- Fifty a year, one in the wrist of each prosthetic hand.
- The wearer turns the hand by its wrist, and it must stay where it is left, in steps of 15 degrees all round. This part gives the sprung balls something to catch.
- Balls: four, 4.5 mm, hardened, 90 degrees apart on a radius of 16.5 mm, each pressed on with 15 to 30 N. They may sink about 0.8 mm.
- Seat: a recess 38.4 mm across and 1.5 mm deep in an aluminium hub, round a boss of 28.2 mm with two flats 26.6 mm apart.
- A stop pin's groove begins at radius 18.8 mm from the same axis, and must stay free.
- Torque to pass to the hub: 2 N m.
- Greased, but exposed to sweat.

Hard balls that keep crossing the same circle would groove aluminium, so the notches get a ring of their own in stainless 420, hardened. A flat ring is quickest as a laser-cut blank. It is countersunk while soft, then hardened and ground on both faces to 1.5 mm, flush with the hub.

There are 24 notches. Each is a 90-degree countersink, 3.4 mm across, over a 1.2 mm hole. A 4.5 mm ball touches such a cone at 3.2 mm diameter, just inside the rim, and sinks 0.77 mm. At a pitch of 4.3 mm this leaves 0.9 mm of land between notches.

The outside is 37.4 mm, which keeps 0.1 mm off the stop groove. The bore of 28.4 mm has two flats 26.8 mm apart; these carry the torque, and adhesive in the 0.1 mm gap takes up the play.

The part in OpenSCAD (millimetres):

```openscad
// Notch ring. Hardened, ground on both faces and greased. Two flats key it to the hub, and it is bonded into its seat.

$fn = 96;
eps = 0.01;

NOTCH_D = 3.4;
WRIST_D = 50;
WRIST_NOTCH_R = 16.5;
WRIST_STEP = 15;
NOTCH_RING = [28.4, 37.4, 1.5];  // bore, outside, thickness
NOTCH_FLATS = 26.8;              // across its two flats
NOTCH_HOLE = 1.2;                // the hole under each notch

outside = NOTCH_RING[1];
thick = NOTCH_RING[2];

module notch_ring_bore() {
    intersection() {
        circle(d = NOTCH_RING[0]);
        square([NOTCH_FLATS, WRIST_D], center = true);
    }
}

// 90 degree countersink and its through hole, with the top face at z = 0
module notch() {
    r = NOTCH_HOLE / 2;
    R = NOTCH_D / 2;
    rotate_extrude()
        polygon([
            [0, -thick - eps],
            [r, -thick - eps],
            [r, r - R],
            [R + eps, eps],
            [0, eps]
        ]);
}

difference() {
    linear_extrude(thick)
        difference() {
            circle(d = outside);
            notch_ring_bore();
        }
    for (a = [0 : WRIST_STEP : 360 - WRIST_STEP])
        rotate([0, 0, a])
            translate([WRIST_NOTCH_R, 0, thick])
                notch();
}
```
